In a drone's camera turret, a ball tilts between two identical side arms that hang from a turning drum; design the arm. Along the tilt axis from the ball's centre, the ball's flat side is at 55 mm, the drum's side face at 56.5 mm, and a 60 mm tilt motor ends at 77 mm with four M3 screws on a 40 mm circle; on the other side an axle flange uses the same holes. The drum has two M3 inserts 82 mm above the axis and 25 mm to each side, and a lid whose underside is at 92 mm. A rubber ring, 77 x 106 mm, is bonded to the arm's inner face round the axis, and a lead enters through a 6 mm hole 76 mm above it. Everything turns inside a 184 mm bore, in rain, with about 70 N per arm at touchdown. Eighty a year.

The arm must hold a motor, carry a seal and turn inside a round well, so it becomes a hollow shell. Its outside follows a radius of 88 mm, which leaves 4 mm to the bore. Printing in PA12 makes the closed, curved box in one piece.

The outer wall is 4 mm thick, because the motor or axle is screwed to it and the ball hangs on it. The other walls are 2 mm. The inner wall has a 92 mm hole that passes the 60 mm motor and still leaves a ring 7 mm wide for bonding the rubber lip.

Two columns run through the hollow to the drum's inserts. The screw heads sit 5 mm from the joint, so short M3 x 10 screws do and the thin shell is not squeezed. A 6 mm hole in the inner wall takes the lead's grommet. The top stops 0.2 mm under the drum's lid.

The model, in CadQuery:

```python
"""Turret cheek."""

import math
import cadquery as cq

PLAY = 0.2
BALL_HALF = 55
BALL_WALL = 2
YOKE_R = 88
YOKE_GAP = 1.5
YOKE_TOP = 95
YOKE_LID = 3
YOKE_SCREWS = (25, 82)
CHEEK_HOLE = 92
MOTOR_LONG = 22
STATOR_CIRCLE = 40
METRIC = {3: (0.5, 3.4, 5.5, 5.7, 1.65, 2.5, 5.5, 2.4, 4), 4: (0.7, 4.5, 7, 7.6, 2.2, 3, 7, 3.2, 5), 5: (0.8, 5.5, 8.5, 9.5, 2.75, 4, 8, 4.7, 6.2), 6: (1, 6.6, 10, 10.5, 3.3, 5, 10, 5.2, 7)}
CLEAR = {d: row[1] for d, row in METRIC.items()}


def pair(x, z):
    return [(x, z), (-x, z)]


def circle_of(d, count, start=0):
    return [(d / 2 * math.cos(a), d / 2 * math.sin(a)) for a in (math.radians(start + 360 * k / count) for k in range(count))]


CHEEK_IN, CHEEK_SEAT = BALL_HALF + YOKE_GAP, BALL_HALF + MOTOR_LONG
CHEEK_OUT = CHEEK_SEAT + 4
STATOR_BOLTS = circle_of(STATOR_CIRCLE, 4, 45)


def yoke_solid(inset, top):
    r = YOKE_R - inset
    return (
        cq.Workplane("XZ")
        .moveTo(0, -r)
        .threePointArc((r * math.sqrt(0.5), -r * math.sqrt(0.5)), (r, 0))
        .lineTo(r, top)
        .lineTo(0, top)
        .close()
        .revolve(360, (0, 0), (0, 1))
        .rotate((0, 0, 0), (0, 0, 1), 90)
    )


def yoke_slice(inset, low, high):
    slab = cq.Workplane("XY").box(high - low, 300, 300, centered=(False, True, True)).translate((low, 0, 0))
    return yoke_solid(inset, YOKE_TOP - YOKE_LID - PLAY - inset).intersect(slab)


def along_x(x):
    return cq.Workplane("YZ", origin=(x, 0, 0))


YOKE_BOLTS = pair(*YOKE_SCREWS)
YOKE_WAY = (0, 76)  # the lead passes from the drum into each cheek here
AXLE_WAY = 6

cheek = (
    yoke_slice(0, CHEEK_IN, CHEEK_OUT)
    .cut(yoke_slice(BALL_WALL, CHEEK_IN + BALL_WALL, CHEEK_SEAT))
    .union(along_x(CHEEK_IN).pushPoints(YOKE_BOLTS).circle(5.5).extrude(CHEEK_OUT - CHEEK_IN - 1))
    .cut(along_x(CHEEK_IN).pushPoints(YOKE_BOLTS).circle(CLEAR[3] / 2).extrude(40, both=True))
    .cut(along_x(CHEEK_IN + 5).pushPoints(YOKE_BOLTS).circle(3.2).extrude(40))
    # the inner wall carries the tilt lip, and the lead's grommet
    .cut(along_x(CHEEK_IN).circle(CHEEK_HOLE / 2).extrude(BALL_WALL))
    .cut(along_x(CHEEK_IN).center(*YOKE_WAY).circle(AXLE_WAY / 2).extrude(BALL_WALL))
    .cut(along_x(CHEEK_OUT).pushPoints(STATOR_BOLTS).circle(CLEAR[3] / 2).extrude(6, both=True))
)

result = cheek
```
